- Middle cross-plate of a pipe robot's body: it carries three arm hinges and the opening screw's thrust.
- Datum: front face and screw axis; angles seen from the front, 90° up.
- Hinges at 90, 210 and 330°: 12 mm pins, 65 mm out and 15 mm behind the datum, in flanged bushes (14 mm outside, flange 1 mm). The arm's bars stand 50 mm apart; their tails and lock screws sweep 16.4 mm round the pin.
- At 30, 150 and 270°, 67 mm out: 16 mm guide shafts forward, which need support against bending; M8 tie rods in 16 mm spacers rearward.
- Thrust bearings, 32 mm outside, reach 13 mm behind the datum, then an M12 nut, 21 mm over corners. Their housing has three M6 screws on a 44 mm circle at the hinge angles.
- Passing through: 10 mm conduit, 35 mm out at 120°; 4 mm cable, 39 mm out at 150°.
- Loads: 12.7 kN forward on the housing; up to 5.3 kN of it comes back rearward on any one hinge.
- Wet; 20 a year.

The thrust comes in at the centre and leaves at three hinges, so I want one stiff piece: 30 mm of 6061-T6, milled, with the hinge holes at mid-thickness.

The body is a triangle with its corners toward the guide shafts and a lug on each flat. The flats lie 47 mm from the axis, inside the bars' lock screws, which come in to 48.6 mm. Each lug is 47.5 mm wide; with two 1 mm flanges it leaves 0.5 mm of play between the bars. It bends little: 5.3 kN at 18 mm from the flat gives 95 N m on 7,125 mm³, or 13 MPa.

The guide shafts sit in sockets 22 mm deep, 0.04 mm over size for retaining compound. Behind them 3 mm seats centre the spacers, and 5 mm of metal stays between.

The bearings get a 32 mm seat, 13 mm deep, and the nut a 26 mm hole. The M6 threads are 15 mm deep, since each screw pulls 4.2 kN on aluminium.

The part in OpenSCAD (millimetres):

```openscad
// Bearing plate.

$fn = 96;
eps = 0.01;

ROOT_Y = 445;  // front root pivot
ROOT_R = 65;
SIDE = 53;
CORNER = 90;
EDGE_R = 2;  // outer corners
LEAD = 0.5;  // the lead-in of every seat
INSIDE_R = 6.5;  // hollow corners keep the cutter's radius
ROD_D = 16;
ROD_R = 67;
ROD_SOCKET = 22;
PLATE_T = 30;
LUG_W = 47.5;
LUG_OVER = 12;
BEARING_PLATE_SIDE = 47;
SPACER_SEAT = 16.2;
SPACER_SOCKET = 3;
CONDUIT_R = 35;
CONDUIT_D = 10;
THRUST_L = 22;
THRUST_LIP = 5;
THRUST_PCD = 44;
THRUST_CLEAR = 26;
THRUST_BEARINGS = 3;  // a matched set: the front two in tandem against the screw's pull, the third opposed to them
SENSOR_R = 39;
BUSH_D = 14;
B7201 = [12, 32, 10];
THRUST_THREAD = 15;
M6_PITCH = 1;
M8_CLEARANCE = 9;

function polar(r, angle) = r * [cos(angle), sin(angle)];

BEARING_PLATE_Y = ROOT_Y - PLATE_T / 2;
THRUST_Y = BEARING_PLATE_Y - THRUST_L + THRUST_LIP;
THRUST_NUT_Y = THRUST_Y + THRUST_BEARINGS * B7201[2];
THRUST_PILOT = THRUST_NUT_Y - BEARING_PLATE_Y;
ARM_WAYS = [90, -30, 210];
ROD_WAYS = [30, 150, 270];
RODS = [for (way = ROD_WAYS) polar(ROD_R, way)];
CONDUIT = polar(CONDUIT_R, 120);
SENSOR = polar(SENSOR_R, 150);
THRUST_SCREWS = [for (way = ARM_WAYS) polar(THRUST_PCD / 2, way)];
BOND = 0.04;
SENSOR_CABLE_HOLE = 8;

module bore(d, depth) {
    translate([0, 0, -depth])
        cylinder(d = d, h = depth + eps);
}

module lead_in(d, lead = LEAD) {
    translate([0, 0, -lead])
        cylinder(r1 = d / 2, r2 = d / 2 + lead + eps, h = lead + eps);
}

// A bore with a lead-in.
module seat(d, depth) {
    bore(d, depth);
    lead_in(d);
}

// A blind thread, drilled two pitches deeper.
module tapped(d, pitch, depth) {
    bore(d, depth);
    bore(d - pitch, depth + 2 * pitch);
}

module front(spots) {
    for (spot = spots)
        translate(spot) children();
}

module back(spots, z) {
    for (spot = spots)
        translate([spot[0], spot[1], z]) rotate([180, 0, 0]) children();
}

// A triangle, sized from its centre to a flat.
module triangle(flat) {
    circle(r = flat / cos(60), $fn = 3);
}

// A cutter's radius in the hollow corners, another on those that stand out.
module round_corners(inside, outside) {
    offset(r = outside) offset(delta = -outside)
        offset(r = -inside) offset(delta = inside)
            children();
}

module bearing_plate_outline() {
    round_corners(INSIDE_R, EDGE_R) {
        intersection() {
            rotate(30) triangle(BEARING_PLATE_SIDE);
            rotate(90) triangle(CORNER - SIDE + BEARING_PLATE_SIDE);
        }
        for (way = ARM_WAYS)
            rotate(way)
                translate([0, -LUG_W / 2])
                    square([ROOT_R + LUG_OVER, LUG_W]);
    }
}

// The cross hole in each of the plate's three lugs, with a lead-in at both ends.
module lug_holes(r) {
    for (way = ARM_WAYS)
        rotate(way - 90)
            translate([0, r, -PLATE_T / 2])
                rotate([0, 90, 0]) {
                    cylinder(d = BUSH_D, h = LUG_W, center = true);
                    for (end = [0, 1])
                        mirror([0, 0, end])
                            translate([0, 0, LUG_W / 2]) lead_in(BUSH_D);
                }
}

difference() {
    translate([0, 0, -PLATE_T])
        linear_extrude(PLATE_T) bearing_plate_outline();

    front(RODS) bore(M8_CLEARANCE, PLATE_T + eps);
    bore(THRUST_CLEAR, PLATE_T + eps);
    front([CONDUIT]) bore(CONDUIT_D + 0.5, PLATE_T + eps);
    front([SENSOR]) bore(SENSOR_CABLE_HOLE, PLATE_T + eps);

    seat(B7201[1], THRUST_PILOT);
    front(RODS) seat(ROD_D + BOND, ROD_SOCKET);
    back(RODS, -PLATE_T) seat(SPACER_SEAT, SPACER_SOCKET);
    front(THRUST_SCREWS) tapped(6, M6_PITCH, THRUST_THREAD);
    lug_holes(ROOT_R);
}
```
